**Finger guard over one row of four wire clamps on a contactor.** Datum: centre of the housing's front face; x across, z outward to the wires, mm.

- Clamp screws at x ±5.25 and ±15.75, z 20.25. Heads 5.8 across, 6.2 back when tight, 2.6 back when lifted. Washers 8.4 x 6.6, captive in the screws' necks, must not come out.
- Drivers have shanks up to 6.
- Lanes are 8.4 wide at the face and 9.4 from 1.3 back. Live strips lie 10 back and end at z 24.6.
- One or two bare wires per lane, up to 2.7 thick, enter from the outer end.
- Catch rails on the side walls: 39.7 apart, rear edges 4.3 back, undercut 0.5, up to z 25.4.
- Notches in the partitions at x 0 and ±10.5, z 20.25, 1.7 high and deep.
- The front cover ends at z 15.9.
- IP20 finger, pressed with 10 N. Cabinet at 40 °C.
- 600,000 a year.

A driver has to get in and a finger must not. Each screw gets a 6.3 mm hole, continued 3 mm inward as a tube. It passes a 6 mm shank and the 5.8 mm head but not the 8.4 mm washer, so a screw that is run right out stays captive.

At the wire end a flap 5.6 mm deep closes the front of each lane. A prong 2 mm wide and 8 mm deep splits the mouth into two entries of about 3.6 mm: enough for a 2.7 mm wire, too narrow for a finger.

The plate is 1.2 mm thick. A bar on its back drops into the partition notches and locates it in height. Two arms with square barbs snap behind the catch rails. They have to bend, so the material is unfilled PA6, in a V0 grade for use beside live clamps. It is injection moulded, with side slides for the barbs.

The model, in FreeCAD:

```python
"""Terminal guard."""

import FreeCAD as App
import Part
from FreeCAD import Vector
from math import radians, tan

DRAFT = 0.5
WALL = 1.5
PLAY = 0.2
BARB = 0.4
EDGE = 0.4
SLOPE = tan(radians(DRAFT))
PITCH = 10.5
LANES = [PITCH * (k - 1.5) for k in range(4)]
CLAMP_Z = 20.25
LANE_END = 33
LIP_HALF = 4.2
CATCH_Y = 4.5
KEY = 1.5
FACE_HALF = 22.15
GUARD_T, GUARD_Z, GUARD_HOLE, GUARD_TUBE, FLAP_Y, FLAP_T = 1.2, (16.1, 26.7), 6.3, 3, 5.6, 0.9
PRONG, PRONG_Y = 2, 8  # parts a lane's mouth into two wire entries that no finger enters
GUARD_ARM = (23.75, 25)
GUARD_ARM_T = 1.1

Y_AXIS = Vector(0, 1, 0)


def drafted_block(x, z, wide, high, length):
    """A block centred on x and z that runs from y = 0 to length, its four sides narrowing by DRAFT."""
    x0, x1, z0, z1 = x - wide / 2, x + wide / 2, z - high / 2, z + high / 2
    inset = length * SLOPE
    return Part.makeWedge(x0, 0, z0, z0 + inset, x0 + inset,
                          x1, length, z1, z1 - inset, x1 - inset)


def rail_x(z):
    """The face of the catch rail on the housing's side wall, at height z."""
    return LANES[3] + LIP_HALF - (LANE_END - abs(z)) * SLOPE


def snap_arms(z0, z1, thick, slope=0):
    """Two arms whose barbs catch behind the rails of the housing's side walls; sloped ones let go when pulled"""
    rail = rail_x((z0 + z1) / 2)
    x, crest = rail - PLAY / 2, CATCH_Y + slope * (BARB + PLAY / 2)
    outline = [(x - thick, 0), (x, 0), (x, CATCH_Y), (rail + BARB, crest), (rail + BARB, crest + 0.3),
               (x - 0.1, crest + WALL), (x - thick + 0.1, crest + WALL)]
    points = [Vector(u, v, z0) for u, v in outline]
    arm = Part.Face(Part.makePolygon(points + points[:1])).extrude(Vector(0, 0, z1 - z0))
    return [arm, arm.mirror(Vector(0, 0, 0), Vector(1, 0, 0))]


plate = Part.makeBox(2 * FACE_HALF, GUARD_T, GUARD_Z[1] - GUARD_Z[0], Vector(-FACE_HALF, -GUARD_T, GUARD_Z[0]))
plate = plate.makeFillet(0.6, [e for e in plate.Edges if abs(e.Length - GUARD_T) < 0.001])
plate = plate.makeFillet(EDGE, [e for e in plate.Edges if e.CenterOfMass.y < -GUARD_T + 0.001])

solids = [Part.makeBox(2 * LANES[3], KEY, KEY, Vector(-LANES[3], 0, CLAMP_Z - KEY / 2))]
holes = []
for x in LANES:
    solids.append(drafted_block(x, GUARD_Z[1] - FLAP_T / 2, 2 * LIP_HALF - 0.3, FLAP_T, FLAP_Y))
    solids.append(drafted_block(x, GUARD_Z[1] - FLAP_T, PRONG, 2 * FLAP_T, PRONG_Y))
    solids.append(Part.makeCylinder((GUARD_HOLE + 1.6) / 2, GUARD_TUBE, Vector(x, 0, CLAMP_Z), Y_AXIS))
    depth = GUARD_T + GUARD_TUBE
    holes.append(Part.makeCone(GUARD_HOLE / 2, GUARD_HOLE / 2 - depth * SLOPE, depth,
                               Vector(x, -GUARD_T, CLAMP_Z), Y_AXIS))
solids += snap_arms(*GUARD_ARM, GUARD_ARM_T)

result = plate.multiFuse(solids).cut(holes).removeSplitter()
Part.show(result)
```
